A nurse-shaped robot stands with its hands crossed at the belly. This is its right arm from shoulder to wrist, which never moves. Datum: the floor midway between the drive wheels; x to the robot's left, y rearward, z up.

- Shoulder: flat face at x −130. The torso has a socket there, 30.6 × 44.6 mm and 28 mm deep, centred at y −3.3, z 1018. Two M5 screws come through its rear wall at x −117, z 1006 and 1030.
- Wrist: centre (−88, −109, 775), pointing along (0.78, −0.45, −0.43), an oval of 56 × 44 mm. The hand has a 28 mm spigot, 14 mm long, with a flat 11 mm from its axis on the upper side. It is fixed for good.
- The screen's case fills the space above z 880 forward of y −95.
- Visitors may pull the wrist forward with 70 N.
- Make one, as light as is sensible.

A bent, sculpted limb wanted once is a job for powder printing. PA12 also lets me make it hollow: 3.5 mm walls in the upper arm and 4 mm in the forearm.

A peg of 30 × 44 mm, 26 mm long, fills the shoulder socket. Its shape stops the arm from turning, and two threaded inserts in its rear side let the screws draw it against the socket's wall. The 70 N pull acts 243 mm below the peg and twists it with 17 N m, about 2 MPa at its root.

Loose powder must get out of the hollow. A 10 mm bore through the peg opens one end. At the other, the wrist socket runs 32 mm deep, far past the hand's spigot, and breaks into the forearm. Its flat sets the hand's angle while the adhesive cures.

The sleeve has a cuff ring, two shallow hollows and a bead at the wrist, where the hand's joint lies.

The part in CadQuery (millimetres):

```python
"""Right arm."""

import math
import cadquery as cq

Z = cq.Vector(0, 0, 1)
INSERT_THREAD, INSERT_LENGTH = 5, 8
PLAY = 0.3  # between printed pieces, a side
LEAD = 0.5  # lead-in chamfer
WALL = 3.5
HIP_Z = 465
HEAD_Z = 1099
ARM_FULL = 2.3
LINE_WIDE = 2
LINE_DEEP = 1
SHOULDER_LINE_X, SHOULDER_LINE_Z, SHOULDER_LINE_SLOPE = 170, 986, 15  # the crease under each shoulder falls toward the chest
UPPER_ARM = [(792, 166, 182, -20, -4), (797, 154, 193, -34, 10), (808, 146, 201, -44, 19), (828, 140, 209, -52, 27), (855, 137, 218, -54, 35), (894, 134, 221, -51, 40),
             (930, 133, 218, -48, 42), (960, 127, 213, -47, 42), (994, 116, 206, -46, 42), (1027, 112, 197, -41, 37), (1044, 113, 177, -31, 27), (1053, 120, 146, -14, 10)]
SHOULDER_X, SHOULDER_Y, SHOULDER_Z = 130, -3, 1018
PEG, PEG_LONG, PEG_CORNER, PEG_BORE, PEG_WALL, ARM_SCREW_GRID = (30, 44), 26, 4, 10, 5, 24
FOREARM = [(-180, -10, 832, 12, 12), (-175, -17, 829, 25, 25), (-168, -28, 824, 35, 35), (-156, -43, 816, 39, 39), (-133, -69, 803, 36, 34), (-110, -93, 788, 31, 27),
           (-88, -109, 775, 28, 22), (-68, -117, 765, 31, 17), (-48, -119, 757, 35, 13), (-28, -118, 750, 36, 11), (-14, -116, 746, 32, 8)]
CUFF_ROW, WRIST_ROW = 3, 6
WRIST_LIP, WRIST_LIP_LONG = 1, 5
CUFF_BACK, CUFF_R, CUFF_BEAD, FLUTE_R, FLUTE_DEEP, FLUTE_ANGLES = 10, 38, 2.5, 6, 1.4, (48, 128)
WRIST_PLUG_D, WRIST_PLUG_LONG = 28, 14


def brick(x0, x1, y0, y1, z0, z1):
    return cq.Workplane("XY", origin=(x0, y0, z0)).box(x1 - x0, y1 - y0, z1 - z0, centered=False)


def graded(rows, count):
    """Rows at even steps, on curves that pass through the given ones and never overshoot them."""
    steps = [math.dist(a, b) for a, b in zip(rows, rows[1:])]
    rates = [[(v - u) / h for u, v in zip(a, b)] for a, b, h in zip(rows, rows[1:], steps)]
    slopes = [rates[0], *([2 * p * q / (p + q) if p * q > 0 else 0 for p, q in zip(a, b)] for a, b in zip(rates, rates[1:])), rates[-1]]
    out = []
    for i in range(count):
        s, k = i * sum(steps) / (count - 1), 0
        while k < len(steps) - 1 and s > steps[k]:
            s, k = s - steps[k], k + 1
        t, h = s / steps[k], steps[k]
        out.append(tuple((1 + 2 * t) * (1 - t) ** 2 * a + t * (1 - t) ** 2 * h * p + t * t * (3 - 2 * t) * b + t * t * (t - 1) * h * q
                         for a, b, p, q in zip(rows[k], rows[k + 1], slopes[k], slopes[k + 1])))
    return out


def row_at(rows, z):
    """The row at any height."""
    fine = graded(rows, 120)
    a, b = next((pair for pair in zip(fine, fine[1:]) if pair[1][0] >= z), fine[-2:])
    return tuple(u + (v - u) * (z - a[0]) / (b[0] - a[0]) for u, v in zip(a, b))


def inside(rows, wall, low, high, ways):
    """The rows of the room behind a wall, between two heights. ways: which way each size moves."""
    heights = [low, *(r[0] for r in rows if low + 4 < r[0] < high - 4), high]
    return [(z, *(v + way * wall * math.hypot(1, (b - a) / 4) for v, a, b, way in zip(row_at(rows, z)[1:], row_at(rows, z - 2)[1:], row_at(rows, z + 2)[1:], ways))) for z in heights]


def oval(plane, a, b, full=2, arcs=2, steps=10):
    """A full oval with half axes a and b, in equal arcs. Only an ellipse may have more than two."""
    edges = []
    for arc in range(arcs):
        turns = [2 * math.pi * (arc + k / steps) / arcs for k in range(steps + 1)]
        reach = [(abs(math.cos(t)) ** full + abs(math.sin(t)) ** full) ** (-1 / full) for t in turns]
        ways = [plane.yDir * (b * math.cos(t)) - plane.xDir * (a * math.sin(t)) for t in (turns[0], turns[-1])]
        points = [plane.toWorldCoords((a * r * math.cos(t), b * r * math.sin(t))) for t, r in zip(turns, reach)]
        edges.append(cq.Edge.makeSpline(points, tangents=ways, parameters=turns, scale=False))
    return cq.Wire.assembleEdges(edges)


def upright(rows, full, wall=0, span=None, count=24):
    """A smooth body through level rows; with a wall, the room inside it over a span of heights."""
    rows = inside(rows, wall, *span, (1, -1, 1, -1)) if wall else rows
    return cq.Solid.makeLoft([oval(cq.Plane(((x0 + x1) / 2, (y0 + y1) / 2, z), (1, 0, 0), (0, 0, 1)), (x1 - x0) / 2, (y1 - y0) / 2, full)
                              for z, x0, x1, y0, y1 in graded(rows, count)])


def across(rows, k, ahead=0):
    """The plane across a limb at its row k, or some way ahead of it: z along the limb, x upward."""
    way = (cq.Vector(*rows[min(k + 1, len(rows) - 1)][:3]) - cq.Vector(*rows[max(k - 1, 0)][:3])).normalized()
    return cq.Plane(cq.Vector(*rows[k][:3]) + way * ahead, Z - way * way.z, way)


def limb(rows, count, tip=False):
    """A smooth body along a bent line, with rows of x, y, z, half height and half thickness; tip rounds its far end."""
    if tip:
        end, (a, b) = across(rows, len(rows) - 1), rows[-1][3:]
        rows = [*rows, *((*(end.origin + end.zDir * (b * math.sin(t))).toTuple(), a * math.cos(t), b * math.cos(t)) for t in map(math.radians, (35, 70)))]
    rows = graded(rows, count)
    return cq.Solid.makeLoft([oval(across(rows, k), *row[3:], arcs=3, steps=4) for k, row in enumerate(rows)])


def line_round(rows, full, z, x=0, slope=0):
    """What a fine line takes out of an upright shell. It passes the height z at x, and rises outward by slope."""
    reach = 4 + 1.5 * slope
    return (
        cq.Workplane("XY")
        .box(200, 200, LINE_WIDE, centered=(True, True, False))
        .rotate((0, 0, 0), (0, 1, 0), -slope)
        .translate((x, 0, z))
        .cut(cq.Workplane(obj=upright(rows, full, LINE_DEEP, (z - reach, z + reach), 4 + slope // 3)))
    )


def flute(angle):
    """One of the two long hollows on the front of a forearm."""
    rows, out = graded(FOREARM[CUFF_ROW:WRIST_ROW + 1], 7), []
    for k, depth in enumerate((-2, 0.7, 1, 1, 1, 0.7, -2)):
        a, b = (size + FLUTE_R - depth * FLUTE_DEEP for size in rows[k][3:])
        point = across(rows, k).toWorldCoords((a * math.cos(math.radians(angle)), b * math.sin(math.radians(angle))))
        out.append((*point.toTuple(), FLUTE_R, FLUTE_R))
    return limb(out, 9)


def wrist_plug(grow, start):
    """The hand's spigot, with a flat that clocks it."""
    depth = start + WRIST_PLUG_LONG + 60 * grow
    return (
        cq.Workplane(across(FOREARM, WRIST_ROW, start))
        .circle(WRIST_PLUG_D / 2 + grow)
        .extrude(-depth)
        .moveTo(WRIST_PLUG_D - 3 + grow, 0)
        .rect(WRIST_PLUG_D, WRIST_PLUG_D)
        .cutBlind(-depth)
    )


def upper_arm():
    """The left upper arm and the room in it, both cut flat at the shoulder."""
    skin = (
        cq.Workplane(obj=upright(UPPER_ARM, ARM_FULL, count=30))
        .cut(line_round(UPPER_ARM, ARM_FULL, SHOULDER_LINE_Z, SHOULDER_LINE_X, SHOULDER_LINE_SLOPE))
        .cut(brick(0, SHOULDER_X, -99, 99, HIP_Z, HEAD_Z))
    )
    room = (
        cq.Workplane(obj=upright(UPPER_ARM, ARM_FULL, WALL, (804, 1043), 20))
        .cut(brick(0, SHOULDER_X + WALL, -99, 99, HIP_Z, HEAD_Z))
        .cut(brick(0, SHOULDER_X + 10, -99, 99, SHOULDER_Z - PEG[1] / 2 - PEG_WALL, HEAD_Z))
    )
    return skin, room


def wrist_lip():
    """The bead in which the sleeve ends."""
    a, b = FOREARM[WRIST_ROW][3:]
    rows = ((2 * WRIST_LIP_LONG, -WRIST_LIP), (WRIST_LIP_LONG, 1.5 * WRIST_LIP), (WRIST_LIP_LONG / 3, 1.5 * WRIST_LIP), (0, WRIST_LIP / 2))
    return cq.Solid.makeLoft([oval(across(FOREARM, WRIST_ROW, -back), a + more, b + more, arcs=3, steps=4) for back, more in rows])


skin, room = (piece.mirror("YZ") for piece in upper_arm())

peg = (
    cq.Workplane("YZ", origin=(-SHOULDER_X, SHOULDER_Y, SHOULDER_Z))
    .rect(*PEG)
    .extrude(PEG_LONG)
    .edges("|X")
    .fillet(PEG_CORNER)
    .faces(">X")
    .edges()
    .chamfer(2 * LEAD)
)

past_wrist = cq.Workplane(across(FOREARM, WRIST_ROW)).rect(240, 240).extrude(150)
lower = cq.Workplane(obj=limb(FOREARM, 26, tip=True)).cut(past_wrist)
for angle in FLUTE_ANGLES:
    lower = lower.cut(cq.Workplane(obj=flute(angle)))
cuff = cq.Solid.makeTorus(CUFF_R, CUFF_BEAD).moved(cq.Location(across(FOREARM, CUFF_ROW, -CUFF_BACK)))
lower = lower.union(cq.Workplane(obj=cuff)).union(cq.Workplane(obj=wrist_lip()))

forearm_room = limb([(*r[:3], r[3] - WALL - 0.5, r[4] - WALL - 0.5) for r in FOREARM[1:WRIST_ROW]], 10)

# lets the powder out
peg_bore = (
    cq.Workplane("YZ", origin=(-SHOULDER_X - 20, SHOULDER_Y, SHOULDER_Z))
    .circle(PEG_BORE / 2)
    .extrude(PEG_LONG + 20)
)

insert_holes = (
    cq.Workplane("XZ", origin=(-SHOULDER_X + PEG_LONG / 2, SHOULDER_Y + PEG[0] / 2, SHOULDER_Z))
    .pushPoints([(0, -ARM_SCREW_GRID / 2), (0, ARM_SCREW_GRID / 2)])
    .circle((INSERT_THREAD + 1) / 2)
    .extrude(INSERT_LENGTH + 1.5)
)

result = (
    skin.union(lower)
    .cut(room)
    .cut(cq.Workplane(obj=forearm_room))
    .cut(wrist_plug(PLAY, 1))
    .union(peg)
    .cut(peg_bore)
    .cut(insert_holes)
)
```
